Please design the block that carries a robot's wheel on a fixed, one-sided axle. Datum: axle centre at the hull wall's outer face; x along the hull, y up, z outward.

- Wall: four M8 bolts at x ±30, y −8 and 22, and a 24.5 mm opening, 6.5 mm deep.
- Axle: 20 mm diameter down to a shoulder at z 6, then a 17 mm nose with an O-ring at z −1, ending at z −6. A flat lies 8 mm above the centre, around z 32.
- A clamp bar, 44 × 20 × 12 mm, presses on that flat, with M6 screws at x ±15.5 pulling about 9 kN each.
- A cable plug of 15 mm must pass right through.
- The turning motor cover begins at z 52.

Load: 1,250 N upward at z 123, and 50 N m of axle torque. It is exposed to mud and rain. We need 480 a year.

The axle needs a long, accurate bore and the clamp needs deep threads, so this is a solid block, milled from 6061-T6 in three set-ups and anodised. At 480 a year that needs no mould.

The boss reaches z 50, leaving 2 mm to the motor cover and 44 mm of 20 mm H7 bore. The 17 mm nose bore seals the O-ring and passes the plug; a 60 degree cone leads the ring in. A 24 mm pilot centres the block in the wall.

The clamp's slot is 20.4 mm wide, with its floor 0.5 mm below the axle's flat, so the bar bears on the axle and never on that floor. The M6 threads are 18 mm deep.

Under the wheel's load the weakest section is at these holes: 1,250 N × 91 mm gives about 60 MPa. The clamp strains the block more: its 18 kN bends the 8 mm floor under the bore. With the axle's push spread over the bore's width, 9 kN × 10.5 mm on a section of 44 × 8 mm gives roughly 200 MPa, against a yield of about 275 MPa. That margin is thin for so rough a sum, so clamp an axle in the first block at full pull, and gauge the bore for a lasting set before the rest are milled. The 10 mm flange is 76 mm wide, enough for the M8 heads beside the 44 mm boss.

The part in FreeCAD (millimetres):

```python
"""Axle block."""

import math
import FreeCAD as App
import Part
from FreeCAD import Vector

FIT = 0.2
CLEAR = {3: 3.4, 4: 4.5, 5: 5.5, 6: 6.6, 8: 9}
LEAD = 0.5  # lead-in chamfers
DRILL_POINT = 0.18  # of a 140 degree drill, in diameters
BLOCK_BOLTS = [(x, y) for x in (-30, 30) for y in (-8, 22)]
BLOCK_W, BLOCK_LOW, BLOCK_HIGH, BLOCK_FLANGE = 76, -18, 30, 10
BLOCK_L, BOSS_W, BOSS_H, BLOCK_R, BLOCK_SEAT = 50, 44, 36, 4, 6
PILOT_D = 24
PILOT_L = 7
NOSE_BORE, NOSE_LEAD = 17, 60  # the axle's O-ring seals in this bore, and enters it by a cone of that angle
JAW_W = 20
JAW_AT = 32
JAW_SCREW_X = 15.5
JAW_GAP = 0.5
JAW_THREAD = 18
INNER_BEARING = (20, 42, 12)
JOURNAL_D = INNER_BEARING[0]
AXLE_FLAT = 8


def turned(points):
    """Solid of revolution about z, its half section through (r, z)."""
    corners = [Vector(x, 0, z) for x, z in points]
    section = Part.Face(Part.makePolygon(corners + corners[:1]))
    return section.revolve(Vector(0, 0, 0), Vector(0, 0, 1), 360)


def hole_depth(d, depth, core):
    """To the drill's point, under a thread of that depth."""
    return depth + 3 * (d - core) + DRILL_POINT * core


def drilled(d, depth, core):
    """A blind tapped hole from z = 0 down: the thread, the core hole under it, and the drill's point."""
    tip = hole_depth(d, depth, core)
    return turned([(0, 0), (d / 2, 0), (d / 2, -depth), (core / 2, -depth), (core / 2, DRILL_POINT * core - tip), (0, -tip)])


def rounded_box(width, low, high, height):
    """Box on z = 0 from y = low to high, centred in x, with rounded upright edges."""
    box = Part.makeBox(width, high - low, height, Vector(-width / 2, low, 0))
    return box.makeFillet(BLOCK_R, [e for e in box.Edges if e.BoundBox.ZLength > height / 2])


r, nose, hole = JOURNAL_D / 2, NOSE_BORE / 2, drilled(6, JAW_THREAD, 5)
cone = LEAD / math.tan(math.radians(NOSE_LEAD / 2))

flange = rounded_box(BLOCK_W, BLOCK_LOW, BLOCK_HIGH, BLOCK_FLANGE)
boss = rounded_box(BOSS_W, -BOSS_H / 2, BOSS_H / 2, BLOCK_L)
pilot = Part.makeCylinder(PILOT_D / 2, PILOT_L, Vector(0, 0, -PILOT_L))
pilot = pilot.makeChamfer(LEAD, [min(pilot.Edges, key=lambda e: e.CenterOfMass.z)])
block = flange.fuse(boss).removeSplitter().fuse(pilot).removeSplitter()

block = block.cut(turned([(0, -PILOT_L), (nose, -PILOT_L), (nose, BLOCK_SEAT - cone), (nose + LEAD, BLOCK_SEAT), (r, BLOCK_SEAT),
                          (r, BLOCK_L - LEAD), (r + LEAD, BLOCK_L), (0, BLOCK_L)]))
for x, y in BLOCK_BOLTS:
    block = block.cut(Part.makeCylinder(CLEAR[8] / 2, BLOCK_FLANGE, Vector(x, y, 0)))

# the jaw's slot lays the axle's flat bare
slot_y = AXLE_FLAT - JAW_GAP
slot_w = JAW_W + 2 * FIT
block = block.cut(Part.makeBox(BOSS_W, BOSS_H, slot_w, Vector(-BOSS_W / 2, slot_y, JAW_AT - slot_w / 2)))
upright = App.Rotation(Vector(1, 0, 0), -90)
for x in (-JAW_SCREW_X, JAW_SCREW_X):
    place = App.Placement(Vector(x, slot_y, JAW_AT), upright)
    block = block.cut(hole.transformed(place.toMatrix()))

result = block.removeSplitter()
Part.show(result)
```
